- Holds up a height-adjustable handrail beside a treadmill; one each side, 240 a year.
- Datum: floor level on the socket's axis, y pointing away from the belt.
- Foot: stands at z 27 in a steel socket with a 56.1 mm bore, which ends at z 232. Two M8 set screws at z 212 hold it, one square to the belt and one along it; the latter must also stop it turning.
- Top: a 45 mm tubular stem slides in it, on an axis 120 mm further out. The stem's lower end travels from z 450 to 650.
- A clamping lever acts on the stem from outside at z 755, and a guide key from the belt side at z 790. Both need welded-in bosses, 18 and 25 mm across.
- A 4 mm stop-button lead enters from the belt side at z 95 and runs up inside.
- Load: 675 N down on a grip 681 mm ahead of the stem and 282 mm inward.

One bent tube does everything here: it steps outward, guides the stem and hides the lead. Mild steel S235 bends cold and takes the welded bosses.

The stem sets the bore at 46 mm, half a millimetre of play all round. With a 4.5 mm wall the outside is 55, which drops into the socket. At the foot the grip's load gives 675 × 0.70 = 472 N m. At the weakest section, through the set screw's hole, that is about 63 MPa.

Two opposite bends of about 41° make the 120 mm step, at 85 mm radius, roughly one and a half diameters. The upper one ends at z 451, so the stem has a straight bore to within 2 mm of its lowest place. The tube ends at z 826, above both bosses.

The holes are 16 mm for the lead's grommet, 8.2 mm where a set screw enters and stops rotation, and 18 and 25 mm for the bosses. Turned half round, the same post serves the other side.

The model, in build123d:

```python
"""Rail post."""

from build123d import *

BEAM_Z = (27, 127)
DUCT_Z = 95
POST_D = 55
POST_OUT = 120
POST_TOP = 826
POST_PATH, POST_R = [(0, 0, BEAM_Z[0]), (0, 0, 280), (0, POST_OUT, 420), (0, POST_OUT, POST_TOP)], 85
SOCKET_SCREW_Z = 212
LEVER_Z = 755
POST_STOP_Z = 790
STEM_D = 45
KEY_BOSS = (25, 12)
BOSSES = {8: (16, 12), 10: (18, 12), 12: (22, 14)}  # threaded bosses for tube walls: outside, length
X, Y, Z = Vector(1, 0, 0), Vector(0, 1, 0), Vector(0, 0, 1)
ADD, CUT = Mode.ADD, Mode.SUBTRACT


def seat(origin, z=Z, x=None):
    return Location(Plane(origin, x_dir=x, z_dir=z))


def bent(path, radius, d, bore=0):
    with BuildLine() as line:
        FilletPolyline(*path, radius=radius)
    with BuildSketch(Plane(path[0], z_dir=Vector(path[1]) - Vector(path[0]))) as section:
        Circle(d / 2)
        if bore:
            Circle(bore / 2, mode=CUT)
    sweep(section.sketch, line.wire())


def pegs(d, length, points, way=Z, mode=ADD):
    with Locations(*[seat(p, way) for p in points]):
        Cylinder(d / 2, length, align=(Align.CENTER, Align.CENTER, Align.MIN), mode=mode)


def holes(d, depth, points, way=Z):
    pegs(d, depth, points, way, CUT)


with BuildPart() as part:
    bent(POST_PATH, POST_R, POST_D, STEM_D + 1)
    holes(16, POST_D / 2, [(0, -POST_D / 2, DUCT_Z)], Y)
    holes(8.2, POST_D / 2, [(0, 0, SOCKET_SCREW_Z)], X)
    holes(BOSSES[10][0], POST_D / 2, [(0, POST_OUT, LEVER_Z)], Y)
    holes(KEY_BOSS[0], POST_D / 2, [(0, POST_OUT, POST_STOP_Z)], -Y)

result = part.part
```
